Two piston rods, 35 mm apart, push a tool through this plate with 687 N together and pull it back with 529 N. Measured back from the tool face, rod A (12 mm, on the left as seen from the tool) ends at 0.3 and has an upward flat, 4 mm off its axis, centred at 6; it must be adjustable lengthwise before it is locked. Rod B ends at 9, with an M6 thread in its nose and flats 10.2 apart above and below over its last 2 mm, and must find its own pitch within 0.1 mm; a stop pad with a flat of 6.8 mm meets the back face at 12, midway between the rods and 9 above them. The tool needs two M6 threads 60 apart in the face and two M5 in each long edge, the outline must stay within 80 x 30 mm, and 5,000 are made a year.

A channel along the back can hold rod B's flats, and an extrusion gives it for nothing. I saw 6063-T6 profile of 12 x 28 mm to 78 mm, then mill, drill, ream and tap.

The channel is 10.4 wide and 2 deep. At rod B a pocket goes down to 3, with a 12.1 mm pilot at its mouth, so the rod can shift slightly before an M6 cap screw pulls it tight. That screw's head is sunk 6.3 from the front, leaving a 2.7 mm web to clamp.

Rod A gets a 12 mm through hole and an M8 thread from the top edge for a set screw. In 12 mm of plate the thread keeps 2 mm on each side. The stop pad lands on solid metal, since the channel's rounded edge ends 5.6 mm above the rods.

With 687 N midway between the rods, bending is 687 x 35 / 4 over 28 x 10² / 6 = 467 mm³, or 13 MPa, counting only the 10 mm in front of the channel.

The model, in FreeCAD:

```python
"""End plate. The origin is the middle of the tool face."""

from math import radians, tan
import FreeCAD as App
import Part
from FreeCAD import Vector

ROD = 12
ROD_PITCH = 35
EDGE = 0.3  # broken edges
DRILL_POINT = 140
M5, M6, M8 = (5, 0.8, 4.2), (6, 1, 5), (8, 1.25, 6.8)
THREAD_MOUTH = 0.1
M5_DEPTH, M5_DRILLED = 7.5, 9
ROD_A_Y, ROD_B_Y = ROD_PITCH / 2, -ROD_PITCH / 2
CBORE = 11
CBORE_DEPTH = 6.3
PLATE_T, PLATE_W, PLATE_H, PLATE_R = 12, 78, 28, 0.5
CHANNEL_W, CHANNEL_DEPTH, CHANNEL_R = 10.4, 2, 0.4
TOOL_PITCH = 60
TOOL_YS = (-TOOL_PITCH / 2, TOOL_PITCH / 2)
ROD_PILOT, ROD_PILOT_DEPTH, CAP_HOLE = ROD + 0.1, 1.2, 6.6  # rod B settles to the bores' pitch before it is screwed tight
ROD_SEAT_L, ROD_SEAT_R, ROD_SEAT_DEPTH = 14, 3.5, 3  # as wide as the channel, whose walls keep rod B from turning

INTO_FRONT, INTO_BACK = Vector(1, 0, 0), Vector(-1, 0, 0)


def point_length(d, angle=DRILL_POINT):
    return d / 2 / tan(radians(angle / 2))


def tapped_hole(thread, depth, drilled, pos, direction, angle=DRILL_POINT):
    """A countersunk tapped hole, from pos along direction."""
    major, _, drill = thread
    mouth = Part.makeCone(major / 2 + THREAD_MOUTH, major / 2, THREAD_MOUTH, pos, direction)
    return mouth.multiFuse([
        Part.makeCylinder(major / 2, depth - THREAD_MOUTH, pos + direction * THREAD_MOUTH, direction),
        Part.makeCylinder(drill / 2, drilled - depth, pos + direction * depth, direction),
        Part.makeCone(drill / 2, 0, point_length(drill, angle), pos + direction * drilled, direction),
    ])


def flat_hole(d, depth, pos, direction, edge=EDGE):
    """A flat-bottomed hole with a chamfered mouth, from pos along direction."""
    mouth = Part.makeCone(d / 2 + edge, d / 2, edge, pos, direction)
    return mouth.fuse(Part.makeCylinder(d / 2, depth - edge, pos + direction * edge, direction))


def long_edges(shape):
    """The edges that run the whole width of the plate."""
    return [e for e in shape.Edges if abs(e.Length - PLATE_W) < 1e-6]


# The plate, with the channel in its back
plate = Part.makeBox(PLATE_T, PLATE_W, PLATE_H, Vector(0, -PLATE_W / 2, -PLATE_H / 2))
plate = plate.makeFillet(PLATE_R, long_edges(plate))
plate = plate.cut(Part.makeBox(2 * CHANNEL_DEPTH, PLATE_W, CHANNEL_W,
                               Vector(PLATE_T - CHANNEL_DEPTH, -PLATE_W / 2, -CHANNEL_W / 2)))
plate = plate.makeFillet(CHANNEL_R, [e for e in long_edges(plate) if abs(e.CenterOfMass.z) < CHANNEL_W])

# Rod A passes through; rod B is keyed in a seat and screwed from the front
plate = plate.cut(flat_hole(ROD, PLATE_T, Vector(PLATE_T, ROD_A_Y, 0), INTO_BACK))
plate = plate.cut(Part.makeCone(ROD / 2 + EDGE, ROD / 2, EDGE, Vector(0, ROD_A_Y, 0), INTO_FRONT))
plate = plate.cut(flat_hole(ROD_PILOT, ROD_PILOT_DEPTH, Vector(PLATE_T, ROD_B_Y, 0), INTO_BACK))
seat = Part.makeBox(ROD_SEAT_DEPTH, ROD_SEAT_L, CHANNEL_W,
                    Vector(PLATE_T - ROD_SEAT_DEPTH, ROD_B_Y - ROD_SEAT_L / 2, -CHANNEL_W / 2))
seat = seat.makeFillet(ROD_SEAT_R, [e for e in seat.Edges if abs(e.Length - ROD_SEAT_DEPTH) < 1e-6])
plate = plate.cut(seat)
plate = plate.cut(flat_hole(CBORE, CBORE_DEPTH, Vector(0, ROD_B_Y, 0), INTO_FRONT))
plate = plate.cut(Part.makeCylinder(CAP_HOLE / 2, PLATE_T, Vector(0, ROD_B_Y, 0), INTO_FRONT))

# Tool threads: two M6 through the face
for y in TOOL_YS:
    plate = plate.cut(flat_hole(M6[0], PLATE_T, Vector(0, y, 0), INTO_FRONT, THREAD_MOUTH))

# Two M5 in each long edge, and the set screw's thread over rod A
for y in TOOL_YS:
    for out in (-1, 1):
        plate = plate.cut(tapped_hole(M5, M5_DEPTH, M5_DRILLED,
                                      Vector(PLATE_T / 2, y, out * PLATE_H / 2), Vector(0, 0, -out)))
plate = plate.cut(flat_hole(M8[0], PLATE_H / 2, Vector(PLATE_T / 2, ROD_A_Y, PLATE_H / 2),
                            Vector(0, 0, -1), THREAD_MOUTH))

result = plate.removeSplitter()
Part.show(result)
```
